- Fast intermediate shaft of a servo's gear train: 1,470 rpm, 0.70 N·m at stall.
- Datum: its axis, z = 0 at the housing joint.
- Two ball bearings 5 × 13 × 4: z = −10 to −6 and 18.5 to 22.5. The shaft must drop into the lower one, and the upper one comes down over it.
- It carries a wheel from z = −5.5 to −1.5, fitted from below. The wheel's upper mouth is a 6.6 mm bore, 2.2 deep; below that are 12 internal teeth of module 0.5 form, between 5.5 and 6.4 mm.
- It drives a wheel of 54 teeth, module 0.5, shift −0.4, at 16.5 mm, from z = 14 to 18.
- A Ø31.3 wheel turns 19.9 mm away between z = 4.5 and 13.5.
- Greased for life between repairs; 600 a year.

The carried wheel sits at the bottom and the driven one at the top, with a large wheel passing between them. That leaves a radius of 4.2 mm for the shaft. Twelve teeth suit the 16.5 mm centre distance. With a shift of +0.4 their tip is 7.3 mm, which clears the passing wheel by 0.6 mm.

So the teeth simply run the full length between the bearings, cut in one hobbing pass. From −1.5 upwards they are full. Below that, a 2 mm length is ground to 6.615 mm and centres the wheel by a light press. The rest is turned down to 6.2 mm and drives it. Each step is smaller than the last, so the wheel slides on from below against the full teeth.

The steel is 16MnCr5, case-hardened for the flanks. The journals are ground to 4.995 mm, a hand fit in both bearings. The upper shoulder stops 0.15 mm under its bearing, so the case screws can't load the bearings endwise.

CAD program (CadQuery, mm):

```python
"""First pinion."""

import math
import cadquery as cq

LEAD_IN = 0.3
ROOF = 18.5
DECK = -6
STAGES = {4: (0.9, 12, 42), 3: (0.6, 12, 51), 2: (0.5, 12, 54), 1: (0.4, 13, 62)}
SHIFT, BACKLASH, PRESSURE_ANGLE = 0.4, 0.04, 20
TOPPING = 0.1  # modules off the pinions' tips, which leaves a land of 0.4 module or more for the case
BEARINGS = {"6002": (15, 32, 9), "6001": (12, 28, 8), "606": (6, 17, 6), "625": (5, 16, 5), "695": (5, 13, 4)}  # bore, outside, width
GAP = 0.5
END_FLOAT = 0.15
RING_PLAY = 0.005
JOURNALS = {name: inside - RING_PLAY for name, (inside, _, _) in BEARINGS.items()}
SHOULDER = ROOF - END_FLOAT


def polar(centre, radius, angle):
    return centre[0] + radius * math.cos(math.radians(angle)), centre[1] + radius * math.sin(math.radians(angle))


def tip_d(module, teeth, shift):
    return module * (teeth + 2 + 2 * shift - 2 * TOPPING * (shift > 0))


WHEELS = {"third": (3, 10, 11.2, 4.5, 13.5), "second": (2, 6.6, 7.5, 14, 18), "first": (1, 5.5, 6.2, DECK + GAP, -1.5)}
PILOTS = {"third": (12, 3), "second": (8, 2), "first": (6.6, 2)}  # diameter and length
PILOT_GRIP = 0.015
PINION_TIP = {stage: tip_d(module, pinion, SHIFT) for stage, (module, pinion, _) in STAGES.items()}
SPLINES = {name: larger for name, (_, _, larger, _, _) in WHEELS.items()}
PILOT_STEPS = {name: d + PILOT_GRIP for name, (d, _) in PILOTS.items()}
PILOT_CONES = {name: (PILOT_STEPS[name] - SPLINES[name]) / 2 for name in WHEELS}  # lead from the spline up onto the step
SHAFTS = {
    "first": [(JOURNALS["695"], DECK - BEARINGS["695"][2], LEAD_IN), (SPLINES["first"], DECK, LEAD_IN / 2),
              (PILOT_STEPS["first"], WHEELS["first"][4] - PILOTS["first"][1], PILOT_CONES["first"]), (PINION_TIP[2], WHEELS["first"][4], 0),
              (JOURNALS["695"], SHOULDER, LEAD_IN), (0, SHOULDER + BEARINGS["695"][2], 0)],
}
TEETH = {"first": (*STAGES[2][:2], SHIFT, DECK, SHOULDER)}


def half_section(points):
    """A face to revolve about z, from (radius, height) corners."""
    return cq.Workplane("XZ").polyline(points).close()


def gear_outline(module, teeth, shift):
    """Involute teeth, the first one on +x."""
    alpha = math.radians(PRESSURE_ANGLE)
    base = module * teeth / 2 * math.cos(alpha)
    root, tip = module * (teeth - 2.5 + 2 * shift) / 2, tip_d(module, teeth, shift) / 2
    involute = lambda angle: math.tan(angle) - angle
    at_base = (math.pi / 2 + 2 * shift * math.tan(alpha) - BACKLASH / module) / teeth + involute(alpha)
    half = lambda r: math.degrees(at_base - involute(math.acos(min(base / r, 1))))
    start = base if base - root > 0.05 else root
    radii = [start + (tip - start) * f for f in (0, 0.15, 0.4, 0.7, 1)]
    outline = cq.Workplane("XY").moveTo(*polar((0, 0), root, -half(start)))
    for k in range(teeth):
        at = lambda r, angle: polar((0, 0), r, 360 * k / teeth + angle)
        if start > root:
            outline = outline.lineTo(*at(start, -half(start)))
        outline = (
            outline.spline([at(r, -half(r)) for r in radii])
            .threePointArc(at(tip, 0), at(tip, half(tip)))
            .spline([at(r, half(r)) for r in reversed(radii)])
        )
        if start > root:
            outline = outline.lineTo(*at(root, half(start)))
        outline = outline.threePointArc(at(root, 180 / teeth), at(root, 360 / teeth - half(start)))
    return outline.close()


def shaft_lengths(name):
    """The outline of each length of a shaft, as (radius, height) from its lower end up."""
    steps, outlines = SHAFTS[name], []
    crest = steps.index(max(steps))
    for k, ((d, z0, lead), (_, z1, _)) in enumerate(zip(steps, steps[1:])):
        below, above = (lead, 0) if k < crest else (0, lead)
        outlines.append([(d / 2 - below, z0), (d / 2, z0 + below), (d / 2, z1 - above), (d / 2 - above, z1)])
    return outlines


def shaft_section(name):
    corners = [(round(r, 4), z) for outline in shaft_lengths(name) for r, z in outline]
    return half_section(list(dict.fromkeys([(0, corners[0][1]), *corners, (0, corners[-1][1])])))


def cut_teeth(part, module, teeth, shift, z0, z1):
    """Takes the tooth gaps out of the part in hand."""
    gear = gear_outline(module, teeth, shift).extrude(z1 - z0)
    gaps = cq.Workplane("XY").circle(tip_d(module, teeth, shift) / 2 + module).extrude(z1 - z0).cut(gear)
    return part.cut(gaps.translate((0, 0, z0)))


name = "first"

shaft = shaft_section(name).revolve(360, (0, 0, 0), (0, 1, 0))
result = cut_teeth(shaft, *TEETH[name])
```
